- Window over the infrared receiver of a toy quadcopter's obstacle sensor. Echoes at 940 nm arrive from four sides, nearly level, but the receiver looks straight up.
- Datum: receiver's axis; z up from the underside of the ledge in the module's roof.
- Roof: hole 5.3 mm through the ledge; below it a round shaft, 6.7 mm wide at z 0 and slightly wider downward. Outer roof surface at z 1.8 on the axis; toward the craft's tail it climbs to a ridge at z 3.1, 6 mm from the axis.
- Receiver: 3 mm body with a round end, tip at z 3.1; flange 3.8 mm wide with its top at z −1.1.
- Daylight should be kept off the receiver as far as possible.
- Knocks from above when the craft turns over.
- 100,000 needed a year.

Level light would pass an upward-looking lens, so the window has to stand above the roof and scatter it. The dome rises to z 4.5, 2.7 mm above the roof on the axis, and surrounds the receiver's tip. Toward the tail only its top 1.4 mm looks over the ridge, so echoes from behind come in weakest. Its inside is frosted by a spark-eroded core, which throws light from every side onto the lens. A straight bore would have 2.6 mm of wall without draft above its chamfer, and the polycarbonate would shrink onto the rough core and scuff as it is pushed off. So the bore opens downward by 2° a side, from 3.1 mm at z 1.9 to 3.3 mm at the chamfer; the wall at z 0 is still 0.98 mm.

The material is a black polycarbonate that passes infrared and stops visible light. It also stands a knock when the craft lands on its back.

The dome is 5.2 mm across and its bore 3.1 mm where the round end begins, which leaves a wall of 1.05 mm there, and 0.35 mm of air over the receiver's tip. It enters from below. A flange 6.5 mm wide and 1 mm thick meets the ledge, so a blow from outside is the only load on the glue, and a pull cannot draw the dome out. A chamfer at the mouth guides the receiver in.

CAD program (FreeCAD, mm):

```python
"""Obstacle dome. The receiver's lens stands in it. It is frosted inside, and scatters echoes from all sides onto that lens.

Drawn in its place on the craft: the receiver's axis stands at x = 0, y = -1, and the underside of the ledge at z = 55.9.
"""

import math
import FreeCAD as App
import Part
from FreeCAD import Vector

WALL = 1.0
FROST_DRAFT = 2  # degrees a side, by which the frosted bore comes off its rough core unscuffed
MOD_Y = -1
DOME_D = 5.2  # leaves a wall of 1 round the receiver
LED_D = 3
CHIMNEY_D, CHIMNEY_TOP = 6.8, 55.9  # nominal width of the shaft below the ledge, and height of the ledge's underside


def tan(a):
    return math.tan(math.radians(a))


def turned_dome(at, d, root, tip, draft=0.0):
    """An upright pin with a half-round end, d across where that begins; with a draft, it widens toward its root."""
    r = d / 2
    spring = tip - r
    height = spring - root
    if draft:
        shank = Part.makeCone(r + height * tan(draft), r, height, Vector(*at, root))
    else:
        shank = Part.makeCylinder(r, height, Vector(*at, root))
    end = Part.makeSphere(r, Vector(*at, spring), Vector(0, 0, 1), 0, 90, 360)
    return shank.fuse(end).removeSplitter()


def lead_in(at, d, z, way, size=0.3):
    """The chamfer at the mouth of an upright hole that runs from z along way."""
    return Part.makeCone(d / 2 + size, d / 2 - 0.1, size + 0.11, Vector(*at, z - way * 0.01), Vector(0, 0, way))


DOME_TOP = 60.4

dome = turned_dome((0, MOD_Y), DOME_D, CHIMNEY_TOP, DOME_TOP)
flange = Part.makeCylinder((CHIMNEY_D - 0.3) / 2, WALL, Vector(0, MOD_Y, CHIMNEY_TOP - WALL))
dome = dome.fuse(flange).removeSplitter()
dome = dome.cut(turned_dome((0, MOD_Y), LED_D + 0.1, CHIMNEY_TOP - WALL, DOME_TOP - 1.05, FROST_DRAFT))
dome = dome.cut(lead_in((0, MOD_Y), LED_D + 0.1, CHIMNEY_TOP - WALL, 1))

result = dome.removeSplitter()
Part.show(result)
```
